In the vane motor of a hand-held drill, this part turns air pressure into torque and drives a planetary gear. Taking the front face of the 38 mm long liner as zero and rearward as positive, the 25.15 mm liner bore lies 1.5 mm off the shaft axis, ball bearings of 8 mm bore sit from −7 to −2 and from 40 to 45, each with a 2.05 mm spacer ring on its inner side, and three 19-tooth planets of module 0.5 run from −21.1 to −13.5 at 8.25 mm radius, behind a carrier face at −21.5. Four vanes, 2 mm thick, 6.5 mm high and 37.8 mm long, must slide in and out at about 26,000 rpm in oily air at 6.2 bar; stall torque is an estimated 0.5 N m, and the yearly need is 1,000.

The planets' radius asks for a sun of 2 × 8.25 / 0.5 − 19 = 14 teeth. Its root is only 5.75 mm across, which leaves little metal round a bore and key, so I cut the pinion on the shaft itself. Its tips are held to 7.95 mm, and the front bearing and spacer pass over them to the 8 mm journal. A 5.6 mm neck behind the teeth lets the hob run out; at stall it sees 16 × 500 / (π × 5.6³) = 15 MPa.

The body is 22 mm across, which leaves 0.075 mm to the liner at the closest point. At 37.9 mm long it has 0.05 mm at each end. The slots are 2.1 mm wide and 6.7 mm deep, so a vane goes right in. They end 4.3 mm from the axis, just outside the journals, and a cutter can run straight through.

It is turned, hobbed and milled, then case hardened for the teeth and slots. Journals and body are ground last.

The part in build123d (millimetres):

```python
"""Rotor. Its z runs rearward from the pinion's front end, which lies 21 mm ahead of the liner's front face."""

from math import acos, cos, degrees, pi, radians, sin, tan
from build123d import *

CUT = Mode.SUBTRACT


def steps(*parts, start=0):
    """A turned outline (z, diameter) from steps (diameter, length) and cones (from, to, length)."""
    points = []
    for *sizes, length in parts:
        points += [(start, sizes[0]), (start := round(start + length, 3), sizes[-1])]
    return list(dict.fromkeys(points))


def polar(r, angle):
    return r * cos(radians(angle)), r * sin(radians(angle))


BACKLASH = 0.05
JOURNAL = 8.005
PLANET_MODULE = 0.5
SUN_TEETH = 14
ROTOR_D = 22
LINER_L = 38
VANES = 4
SLOT_W = 2.1
SLOT_ROOT = 4.3
SUN_W = 8
ROTOR = steps((7.95, SUN_W), (5.6, 6), (JOURNAL, 7.05), (ROTOR_D, LINER_L - 0.1), (JOURNAL, 7.05))


def half(outside, inside=()):
    """The half section of a turned piece."""
    inside = inside or [(outside[0][0], 0)]
    if inside[0][0] > outside[0][0]:
        inside = [(outside[0][0], 0), (inside[0][0], 0), *inside]
    if inside[-1][0] < outside[-1][0]:
        inside = [*inside, (inside[-1][0], 0), (outside[-1][0], 0)]
    return Face(Wire.make_polygon([(d / 2, 0, z) for z, d in dict.fromkeys([*outside, *inside[::-1]])]))


def teeth(module, count, tip=1, root=1.25, thinner=BACKLASH):
    """The face of a 20 degree involute gear, with a tooth on its x axis."""
    pitch = module * count / 2
    base, low, high = pitch * cos(radians(20)), pitch - root * module, pitch + tip * module
    involute = lambda r: tan(a := acos(min(1, base / r))) - a
    side = lambda r: degrees((pi * module / 2 - thinner) / (2 * pitch) + involute(pitch) - involute(r))
    flank, edges = [max(base, low), pitch, high], []
    for middle in (k * 360 / count for k in range(count)):
        for way in (-1, 1):
            edges.append(Edge.make_three_point_arc(*[polar(r, middle + way * side(r)) for r in flank]))
            if base > low:
                edges.append(Edge.make_line(*[polar(r, middle + way * side(low)) for r in (low, base)]))
        edges.append(Edge.make_three_point_arc(*[polar(high, middle + k * side(high)) for k in (-1, 0, 1)]))
        edges.append(Edge.make_three_point_arc(*[polar(low, middle + a) for a in (side(low), 180 / count, 360 / count - side(low))]))
    return Face(Wire(edges))


with BuildPart() as rotor:
    revolve(half(ROTOR[2:]), Axis.Z)
    extrude(teeth(PLANET_MODULE, SUN_TEETH, tip=0.95), SUN_W, (0, 0, 1))
    with BuildSketch():
        with PolarLocations(SLOT_ROOT, VANES):
            Rectangle(ROTOR_D, SLOT_W, align=(Align.MIN, Align.CENTER))
    extrude(amount=ROTOR[-1][0], mode=CUT)

result = rotor.part
```
